The upper surface of a survey drone's left tail panel needs a smooth cover over a foam core and a plastic frame.

Datum: x outward along the panel from the aircraft's centre, y aft from the leading edge at x 40.

- Section: symmetrical, 12% thick. Chord 168.5 mm at x 40 and 125 mm at x 290, where the leading edge is at y 47.5.
- Exposed frame edges at x 58 and x 290; the cover lies flush between them.
- Core and frame support it 0.6 mm below the outer line. The core has slots along the span, 10 mm wide with 3 mm webs between, which the cover bridges.
- A matching lower cover meets it at the nose, on the middle plane.
- Behind, a control surface turns ±25° about y 137, with a nose radius of 3.7 mm.
- Air pressure at 30 m/s: about 550 Pa.
- Sun, rain, −10 to 60 °C, knocks in transport.
- 120 a year; no tool above €3,000.

Knocks and a small tool budget point to polycarbonate, vacuum-formed over a simple pattern. Half of a symmetrical section opens toward its parting plane, so the part lifts off without undercuts.

The 0.6 mm above the supports is split into 0.5 mm of sheet and 0.1 mm of glue. The skin passes the air pressure to core and frame. Over a 10 mm slot this bends it with only about 0.1 MPa. Heat asks more of it: parked in the sun the black skin reaches about 90 °C, and from 20 °C would grow by 0.45%. Even if core and frame hold it fully, it buckles over a slot only at 0.95%, so it can stay this thin; it weighs about 16 g.

The edge at the nose stops 0.075 mm short of the middle plane. With the lower skin this leaves a 0.15 mm line for glue, backed by the core. At root and tip the skin is 0.3 mm short of the frame's edges, which takes up trimming error.

The rear edge ends 2.2 mm ahead of the hinge axis. It thus covers the front 1.5 mm of the control surface's round nose, and closes most of the gap at any deflection. Black paint goes on the outside.

CAD program (CadQuery, mm):

```python
"""Left tail top skin.

x is the brief's; y is the brief's plus 583, so the leading edge at x 40 lies at y 583. z is up from the middle plane.
"""

import math
import cadquery as cq

BUTT = 0.15
SKIN = 0.5  # wing and tail skins
SEAM = 0.3  # gap between neighbouring panels
TAIL_X, TAIL_LE, TAIL_CHORD, TAIL_THICK = (40, 290), (583, 630.5), (168.5, 125), 0.12
EDGE, SKIN_END = 0.7, 0.998  # half the thickness of a trailing edge; the share of the chord at which the skins are trimmed
TAIL_ROOT_X = 58
HINGE_Y = 720
SKIN_LIP = 2.2


def between(a, b, t):
    return a + (b - a) * t


def foil_points(le, chord, inset=0.0, end=1.0):
    """Upper and lower curve of a four-digit section, from the front, so far under its outside."""
    def on(s, side):
        f = s * s
        half = 5 * TAIL_THICK * (0.2969 * s - 0.126 * f - 0.3516 * f**2 + 0.2843 * f**3 - 0.1036 * f**4)
        return le + f * chord, side * (half * chord + EDGE * f)

    def under(s, side):
        y, z = on(s, side)
        y1, z1 = on(s + 1e-5, side)
        step = math.hypot(y1 - y, z1 - z)
        return y + side * inset * (z1 - z) / step, z - side * inset * (y1 - y) / step

    return [[under(end**0.5 * k / 10, side) for k in range(11)] for side in (1, -1)]


def station(x):
    """Leading edge and chord at x."""
    t = (x - TAIL_X[0]) / (TAIL_X[1] - TAIL_X[0])
    return between(*TAIL_LE, t), between(*TAIL_CHORD, t)


def foil_wire(x, inset, end):
    upper, lower = foil_points(*station(x), inset, end)
    return (
        cq.Workplane("YZ", origin=(x, 0, 0))
        .spline(upper[::-1] + lower[1:], parameters=list(range(21)))
        .close()
        .val()
    )


def foil(x0, x1, inset=0.0, end=1.0):
    """A length of the tail, up to a share of its chord."""
    return cq.Workplane(obj=cq.Solid.makeLoft([foil_wire(x, inset, end) for x in (x0, x1)], True))


x0, x1 = TAIL_ROOT_X + SEAM, TAIL_X[1] - SEAM
upper_side = (
    cq.Workplane("XY", origin=(0, -10, BUTT / 2))
    .box(4000, HINGE_Y - SKIN_LIP + 10, 40 - BUTT / 2, centered=(True, False, False))
)

result = (
    foil(x0, x1, end=SKIN_END)
    .cut(foil(x0 - 1, x1 + 1, SKIN))
    .intersect(upper_side)
)
```
